This cap closes the petrol tank of a portable generator that stands in the rain. It is worked by hand, often with cold fingers. Heights are from the filler neck's top face.

- The neck is 60 mm across, with a 1 mm lip and a 42 mm mouth. Two notches widen the mouth to a slot along x, 47.2 × 15.2 mm, which lets the lug plate in. Its top is flat from diameter 48 to 53 mm.
- Two teeth in the mouth, at 40° to 50° and opposite, reach in to a radius of 19.3 mm. They must end a 90° turn, against 3 N m.
- Carry and turn a steel lug plate, 46 × 14 × 2 mm with a 5 mm central hole. Closed, it lies along y between −1 and −3 mm.
- Squeeze a flat rubber seal, 55/40.2 mm and 2 mm thick, to 1.6 mm.
- Let air into the tank at all times, but keep rain out.
- A handle passes 34 mm above the neck. The tank's bank leaves 94 mm diameter around the cap.
- Make 50,000 a year.

Petrol, rain and hand torque suit glass-filled nylon, PA6-GF30, moulded in one shot with 2.5 mm walls, which thin to 1.5 mm under the top's bevelled edge, between the flutes. The cap is 72 mm across and leaves 11 mm to the bank for fingertips. Ten flutes about 1.4 mm deep give grip: 3 N m needs 83 N at the rim.

A ring tapering to 41.6 mm centres the cap in the mouth. Two 100° gaps in it let the 10° teeth run, so the turn ends after 90°. A recess across the ring, 0.15 mm clear of the lug plate on each side, drives the plate; a central boss takes one tapping screw.

A narrow bead at a radius of 24.8 to 25.8 mm stops 1.6 mm above the neck. It squeezes the seal over the flat land, outside the neck's slot. The vent is a 1.2 mm notch through the ring, then half a turn round to a second notch over the seal on the far side, and out under the skirt. Splashed rain has no straight way in.

CAD program (FreeCAD, mm):

```python
"""Fuel cap. Its origin is the top of the filler neck."""

import FreeCAD as App
import Part
from FreeCAD import Vector
from math import cos, radians, sin, tan

WALL = 2.5
SLIGHT = 0.7
PILOT = 3.8
SHEET = 1
PAD_T = 2
SQUEEZED = 1.6
CAP_D = 72
MOUTH = 42
LUG = (23, 7)
LUG_T = 2
CAP_TURN = 90
CAP_STOP = (40, 50)


def polar(r, *angles):
    return [(r * cos(radians(a)), r * sin(radians(a))) for a in angles]


def rectangle(x, y, length, width):
    """Corners of a rectangle centred on (x, y), anticlockwise."""
    l, w = length / 2, width / 2
    return [(x - l, y - w), (x + l, y - w), (x + l, y + w), (x - l, y + w)]


def lathe(profile):
    """Revolves a profile of (radius, height) about the Z axis."""
    points = [Vector(r, 0, z) for r, z in profile]
    face = Part.Face(Part.makePolygon(points + points[:1]))
    return face.revolve(Vector(0, 0, 0), Vector(0, 0, 1), 360)


def peg(radius, z, height, taper):
    """A round peg that narrows from z on, downwards if height is negative."""
    tip = radius - abs(height) * tan(radians(taper))
    if height < 0:
        return Part.makeCone(tip, radius, -height, Vector(0, 0, z + height))
    return Part.makeCone(radius, tip, height, Vector(0, 0, z))


def prism(points, z, height, taper):
    """A prism on a convex, anticlockwise polygon that narrows from z on."""
    inset = abs(height) * tan(radians(taper))
    near = [Vector(x, y, z) for x, y in points]
    far = []
    for before, corner, after in zip(near[-1:] + near[:-1], near, near[1:] + near[:1]):
        a = (corner - before).normalize()
        b = (after - corner).normalize()
        far.append(corner + (b - a) * (inset / a.cross(b).z) + Vector(0, 0, height))
    outlines = [near, far]
    for i in range(len(near)):
        outlines.append([near[i - 1], near[i], far[i], far[i - 1]])
    faces = [Part.Face(Part.makePolygon(o + o[:1])) for o in outlines]
    return Part.Solid(Part.Shell(faces))


def cap_form(inset):
    start = -3 - inset * 4
    skirt = peg(CAP_D / 2 - inset, start, 8 - start, 2)
    top = lathe([(0, 7), (CAP_D / 2 - 0.5 - inset, 7), (CAP_D / 2 - 3 - inset, 10 - inset), (24.5, 13 - inset), (0, 13 - inset)])
    flute = peg(8 + inset, 20, -40, 1.5).translated(Vector(CAP_D / 2 + 6, 0, 0))
    flutes = [flute.rotated(Vector(0, 0, 0), Vector(0, 0, 1), i * 36) for i in range(10)]
    return skirt.fuse(top).cut(flutes)


body = cap_form(0).cut(cap_form(WALL))

# a bead bears on the seal, outside the neck's notches
body = body.fuse(lathe([(24.2, 11), (26.4, 11), (26.2, 3.2), (25.8, SQUEEZED), (24.8, SQUEEZED), (24.4, 3.2)]))

# centres it in the neck
foot = -SHEET - LUG_T
draft = (11 - foot) * tan(radians(1))
body = body.fuse(lathe([(MOUTH / 2 - 2.5, 11), (MOUTH / 2, 11), (MOUTH / 2 - draft, foot), (MOUTH / 2 - 2.5 + draft, foot)]))

# the neck's teeth run here
start, end = CAP_STOP[0] - CAP_TURN, CAP_STOP[1]
for turn in (0, 180):
    sector = polar(10, turn + end, turn + start) + polar(MOUTH / 2 + 7, turn + start, turn + (start + end) / 2, turn + end)
    body = body.cut(prism(sector, foot, 0.6 - foot, SLIGHT))

# drives the lug plate
half_x, half_y = LUG[1] + 0.15, LUG[0] + 0.15
body = body.cut(Part.makeBox(2 * half_x, 2 * half_y, LUG_T, Vector(-half_x, -half_y, foot)))

body = body.fuse(peg(5, 11, -11 - SHEET, 1))
body = body.fuse(prism(rectangle(0, 0, 40, 2), 11, -8, 1))
body = body.fuse(prism(rectangle(0, 0, 2, 40), 11, -8, 1))
body = body.cut(peg((PILOT + 0.1) / 2, -SHEET, 11 + SHEET, SLIGHT))

# the vent winds through the ring, half way round, and out under the skirt
body = body.cut(prism(rectangle(19.75, 0, 5.5, 1.2), 0, 3.2, SLIGHT))
body = body.cut(prism(rectangle(-25.5, 0, 5, 1.2), 0, PAD_T + 0.4, SLIGHT))

result = body.removeSplitter()
Part.show(result)
```
